A hob 240 mm long is clamped on a 60 mm arbor. A spacer at each end of it fills the gap to the next part, and both should be the same piece.

- Arbor: 59.98 mm in diameter. Its key is 14 mm wide, stands 3.5 mm proud of the arbor and ends inside the hob, 20 mm from the hob's face.
- Hob: end hubs 100 mm in diameter, ground.
- On the spindle side, an arbor shoulder of only 68 mm diameter lies 30 mm from the hob.
- On the other side, a hardened sleeve of 90 mm outside diameter starts 30 mm from the hob.
- A nut clamps the row with about 60 kN. Faces out of parallel bend the arbor and make the hob run out.
- Both come off at every hob change, amid chips and cutting oil.
- 24 a year.

Two things wear this ring: a narrow shoulder pressing on it, and hands knocking it about at each hob change. A dent on an end face would bend the arbor. I therefore turn it from 42CrMo4 tube, harden it, and grind bore and ends.

It is 30 mm long, as both gaps ask, with a 60 mm bore that is a close sliding fit on the arbor. The outside is 90 mm, in line with the sleeve and within the hob's hub.

On the shoulder side only the ring between 60 and 68 mm bears, about 800 mm², so 60 kN gives 75 N/mm². The 30 mm of length spreads that load outward before it reaches the hob. Once in place, the ring lies clear of the key. But the plain bore as drawn can't pass over the key, which stands 3.5 mm proud. The ring on the spindle side therefore has to go on before the key, and to get it off at a hob change the key must be prised out of its seat, which loosens its fit in time. Before the ring is made, its bore needs a keyway like the hob's, 14 mm wide and 4.2 mm deep from end to end, broached before hardening. That takes about 57 mm² from the face under the shoulder and raises the pressure to 80 N/mm², which is still light for hardened steel. The ring then fits at either end and either way round.

The model, in FreeCAD:

```python
"""Arbor spacer."""

import FreeCAD as App
import Part
from FreeCAD import Vector

ARBOR_D = 60


def make_ring(hole, d, length):
    """A plain sleeve, spacer or bush."""
    lead = 0.3
    body = Part.makeCylinder(d / 2, length)
    rims = [e for e in body.Edges if isinstance(e.Curve, Part.Circle)]
    body = body.makeChamfer(lead, rims)
    bore = Part.makeCylinder(hole / 2, length + 2, Vector(0, 0, -1))
    return body.cut(bore)


ARBOR_SPACER = 30

result = make_ring(ARBOR_D, 90, ARBOR_SPACER)
Part.show(result)
```
